Carries a welding positioner's turntable unit out from its tilting arm. Datum: middle of the six threads in the arm's end face; x points to the table, z up.

- At x = 0: a face 480 wide, from z = -145 to 135, with six M16 threads at y = ±205, z = -90, 0 and 90, right through a wall 39 mm thick. Two 12 mm pins stand out 14 mm, a round one at y = -120 and a diamond one at y = 120.
- At x = 225: the turntable's flange, 30 thick, with six 22 mm holes in the same places for M20 x 55 screws put in from the table's side. It takes two 12 mm pins at y = ±120, again a round one and a diamond one.
- Both neighbours have a 120 mm opening at y = z = 0 for cables.
- A turning plate passes above; stay below z = 200.
- Load: 5,500 N m of bending, in any direction as the arm tilts.
- Spatter and heat.
- 80 a year.

The turntable must be removable, and the M16 screws have to go in from somewhere between the two faces. I make a box with a flange at each end and a deep recess in each side. The recesses are 62 mm deep and 169 mm long, so an M16 x 65 screw and its key fit behind the inner flange.

Both flanges are 28 mm thick. The inner one has clearance holes and the outer one M20 threads. At 5,500 N m, tipping over the flange's edge, the furthest screws see about 9 kN each, little for M16.

Between the recesses runs a closed box with walls of 14 to 19 mm, which resists twist when the arm tilts. A 120 mm passage takes the cables through.

At 80 a year this is a sand casting in ductile iron, with cores for the recesses and the box. Only the end faces are milled. Each has two reamed 12 mm holes for the pins.

CAD program (CadQuery, mm):

```python
"""Spacer."""

import math
import cadquery as cq

DRAFT = 1.2
TOOLING_D = 7  # holes that hold a casting on the mill's table
CLEAR_M16 = 17.5
DECK, BOTTOM = 580, 300
LENGTH, W, FLANGE, RECESS, WALL = 225, 470, 28, 62, 14
JOINT_BOLTS = [(y, z) for y in (-205, 205) for z in (-90, 0, 90)]
JOINT_PINS = [(-120, 0), (120, 0)]
TOOLING = [(-110, 60), (110, 60), (-110, -60), (110, -60)]

# x = 0 on the end face of the tilting arm, z = 0 on the middle bolts
height = DECK - BOTTOM
x0, x1, x2, x3 = -6, FLANGE - 4, LENGTH - FLANGE + 4, LENGTH + 6
low, high = height / 2 - 12, height / 2
upper = [(x3, low), (x2 + 3, low), (x2, high), (x1, high), (x1 - 3, low), (x0, low)]
outline = upper + [(x, -z) for x, z in upper[::-1]]

profile = (
    cq.Sketch()
    .polygon(outline + outline[:1])
    .vertices(">Y or <Y")
    .fillet(7)
    .reset()
    .vertices(cq.selectors.BoxSelector((x1 - 4, -low - 1, -1), (x2 + 4, low + 1, 1)))
    .fillet(5)
    .reset()
)
pattern = (
    cq.Workplane("XZ")
    .placeSketch(profile)
    .extrude(W / 2, taper=DRAFT)
    .mirror("XZ", union=True)
)

# Cores
room = (
    cq.Sketch()
    .rect(LENGTH - 2 * FLANGE, height - 2 * WALL - 10)
    .vertices()
    .fillet(12)
    .reset()
)
recesses = (
    cq.Workplane("XZ", origin=(LENGTH / 2, -(W / 2 - RECESS), 0))
    .placeSketch(room)
    .extrude(RECESS + 40)
    .mirror("XZ", union=True)
)
middle = (
    cq.Workplane("XZ", origin=(LENGTH / 2, 0, 0))
    .placeSketch(room)
    .extrude(W / 2 - RECESS - WALL, both=True)
)
bore = cq.Workplane("YZ", origin=(-50, 0, 0)).circle(60).extrude(LENGTH + 100)

# The end faces are milled to length
stock = cq.Workplane("XY", origin=(LENGTH / 2, 0, 0)).box(LENGTH, W + 4, height + 4)
spacer = pattern.cut(recesses).cut(middle).cut(bore).intersect(stock)

inner = cq.Workplane(cq.Plane(origin=(0, 0, 0), xDir=(0, 1, 0), normal=(-1, 0, 0)))
outer = cq.Workplane(cq.Plane(origin=(LENGTH, 0, 0), xDir=(0, 1, 0), normal=(1, 0, 0)))

# Tooling holes whose screws lie under the face that is milled
sink_d, sink_depth = 16, 6
point_angle = 2 * math.degrees(math.atan(0.5 / 0.3))
for end in (inner, outer):
    spacer = (
        spacer.copyWorkplane(end)
        .pushPoints(TOOLING)
        .hole(sink_d, sink_depth)
        .copyWorkplane(end.workplane(offset=-sink_depth))
        .pushPoints(TOOLING)
        .cskHole(TOOLING_D, sink_d, point_angle, depth=FLANGE - sink_depth)
        .copyWorkplane(end)
        .pushPoints(JOINT_PINS)
        .hole(12, 16)
    )

spacer = spacer.copyWorkplane(inner).pushPoints(JOINT_BOLTS).hole(CLEAR_M16, FLANGE)
spacer = spacer.copyWorkplane(outer).pushPoints(JOINT_BOLTS).hole(20, FLANGE)

result = spacer
```
